This part closes the bore in which a hand-driven worm lies, holds the worm endwise in both directions and carries the first gear pair's case. From the pedestal's machined face, the worm's bore is 42 mm wide, one 35 x 10 mm thrust bearing bears on the part 21 mm inside and a second bears on it 12 mm outside, with a 20 x 25 x 20 mm bush for the worm's journal between them and an M20 x 1 lock nut on the worm outside the second; a pinion's 15 x 21 x 15 mm bush sits 57.75 mm above the worm, its outer end 22 mm from the face, and the round gear case, 148 mm outside and 122 mm inside, is centred 16.5 mm above the worm and seats 19 mm out. The worm pushes with up to 13 kN either way, the inside is greased and the outside sees coolant, and 30 are made a year.

Both thrust bearings bear on one piece, on two turned faces 33 mm apart, and the worm's lock nut draws them up against it. The nut sets the end play, so that length needs no close limit; the faces need only be square to the bore. I turn it from C45 about two centres 16.5 mm apart: a 41.97 mm spigot for the worm's bore, and an offset 148 mm plate with a 121.97 mm register that centres the gear case.

The outer bearing sits in a 36 mm recess, 10 mm deep, which leaves its washer free to centre itself on the balls. An outward push of 13 kN tries to lift the cap, so four M6 screws hold it on a 60 mm circle. That is 3.3 kN each, or about 164 MPa. Their heads are sunk 10 mm to lie under the face.

The pinion's bore is blind and leaves 5 mm of plate behind it, so grease stays in. Three tapped holes and a reamed dowel hole take the case and keep the two shafts in line. The steel is blackened.

The part in build123d (millimetres):

```python
"""Worm cap. Z runs outward along the worm's axis from the worm's middle; the pedestal's machined face is at Z = 120, and +X is up."""

from math import dist
from build123d import *

SLIP = 0.03
PITCH = {4: 0.7, 6: 1, 8: 1.25, 10: 1.5, 12: 1.75, 16: 2}
CLEAR = {6: (6.6, 11), 8: (9, 15), 10: (11, 18)}  # hole and counterbore for a cap screw
THRUSTS = {20: (35, 10, 21, 0.3, 5.556, 13), 40: (60, 13, 42, 0.6, 7.144, 19)}
TILT_SHAFT_D = 20
TILT_BUSH_D = 25
TUNNEL_D = 42
CAP_IN = 99
CAP_Y = 120
CAP_OUT = 132
CAP_D = 76
MODULE = 1.5
PINION_TEETH = 22
SPUR_TEETH = 55
SPUR_DISTANCE = MODULE * (PINION_TEETH + SPUR_TEETH) / 2
CASE_D, CASE_BORE, CASE_RISE, CASE_FOOT, CASE_END = 148, 122, 16.5, 139, 205  # the gear case; CASE_RISE is its centre's height above the worm
TIP_BUSH_D = 21
TIP_BUSH_L = 15
LOW, HIGH = (Align.CENTER, Align.CENTER, Align.MIN), (Align.CENTER, Align.CENTER, Align.MAX)


def circle(d, count, z, start=0, way=Location()):
    return [Rot(0, 0, start + 360 * k / count) * Pos(d / 2, 0, z) * way for k in range(count)]


def sunk(places, depth):
    return [place * Pos(0, 0, -depth) for place in places]


def tapped(size, length, **more):
    pitch = more.get("pitch", PITCH[size])
    return dict(d=round(size - pitch + 0.01, 1), depth=length + 3 * pitch, tap=size, tap_depth=length) | more


def counterbored(size, sink, depth):
    return dict(d=CLEAR[size][0], depth=depth, counterbore=[CLEAR[size][1], sink])


CAP_BACK = CAP_OUT + THRUSTS[TILT_SHAFT_D][1]
CAP_SCREWS = circle(60, 4, CAP_BACK, 45)
CASE, PINION_AXIS = Pos(CASE_RISE, 0), Pos(SPUR_DISTANCE, 0)  # from the tilt worm's axis
CASE_SCREWS, CASE_DOWEL = circle(133, 3, CASE_END, 60), circle(133, 1, CASE_FOOT)
SINKS = {"ring": 7, "wheel": 11, "trunnion": 11, "vernier": 11.5, "cap": CAP_BACK - CAP_OUT, "case": 16}  # depth of the screws' heads
CAP_HOLES = [(CAP_SCREWS, counterbored(6, SINKS["cap"], CAP_BACK - CAP_Y)),
             ([CASE * place for place in sunk(CASE_SCREWS, CASE_END - CASE_FOOT)], tapped(6, 13, depth=CASE_FOOT - CAP_Y)),
             ([CASE * place for place in CASE_DOWEL], dict(d=6, depth=9, ream=True)),
             ([PINION_AXIS * Pos(0, 0, CAP_BACK)], dict(d=TIP_BUSH_D, depth=TIP_BUSH_L + 2, ream=True))]
CAP_ROOM = THRUSTS[TILT_SHAFT_D][0] + 1  # the housing washer centres itself on the balls
WORM_CAP = [(TILT_BUSH_D, CAP_IN, 0.3), (TUNNEL_D - SLIP, CAP_IN, 1), (TUNNEL_D - SLIP, CAP_Y), (CAP_D, CAP_Y), (CAP_D, CAP_BACK), (CAP_ROOM, CAP_BACK, 0.5),
            (CAP_ROOM, CAP_OUT), (TILT_BUSH_D, CAP_OUT, 0.3)]
CAP_PLATE = [(0, CAP_Y), (CASE_D, CAP_Y), (CASE_D, CASE_FOOT, 0.5), (CASE_BORE - SLIP, CASE_FOOT), (CASE_BORE - SLIP, CAP_BACK, 0.5), (0, CAP_BACK)]


def corners(outline):
    """A half section as (radius, station) points, with its chamfers."""
    plain, points = [(p[0] / 2, p[1]) for p in outline], []
    for k, (p, (_, _, *size)) in enumerate(zip(plain, outline)):
        sides = plain[k - 1], plain[(k + 1) % len(plain)]
        points += [tuple(a + (b - a) * size[0] / dist(p, q) for a, b in zip(p, q)) for q in sides] if size else [p]
    return points


def section(outline):
    with BuildSketch(Plane.XZ) as half:
        Polygon(*corners(outline), align=None)
    return half.sketch


def turned(outline):
    with BuildPart() as piece:
        revolve(section(outline), Axis.Z)
    return piece.part


def hole(d, depth, tap=0, tap_depth=0, counterbore=(), countersink=0, **_):
    with BuildPart() as drilled:
        with Locations((0, 0, 1)):
            for size, deep in [(d, depth), *[(tap, tap_depth)] * bool(tap), *[counterbore] * bool(counterbore)]:
                Cylinder(size / 2, deep + 1, align=HIGH)
        if countersink:
            Cone(0, countersink / 2, countersink / 2, align=HIGH)
    return drilled.part


def holes(table):
    return [place * shape for places, size in table for shape in [hole(**size)] for place in places]


with BuildPart() as cap:
    add(CASE * turned(CAP_PLATE))
    Cylinder(CAP_D / 2, CAP_BACK, align=LOW, mode=Mode.SUBTRACT)
    revolve(section(WORM_CAP), Axis.Z)
    add(holes(CAP_HOLES), mode=Mode.SUBTRACT)

result = cap.part
```
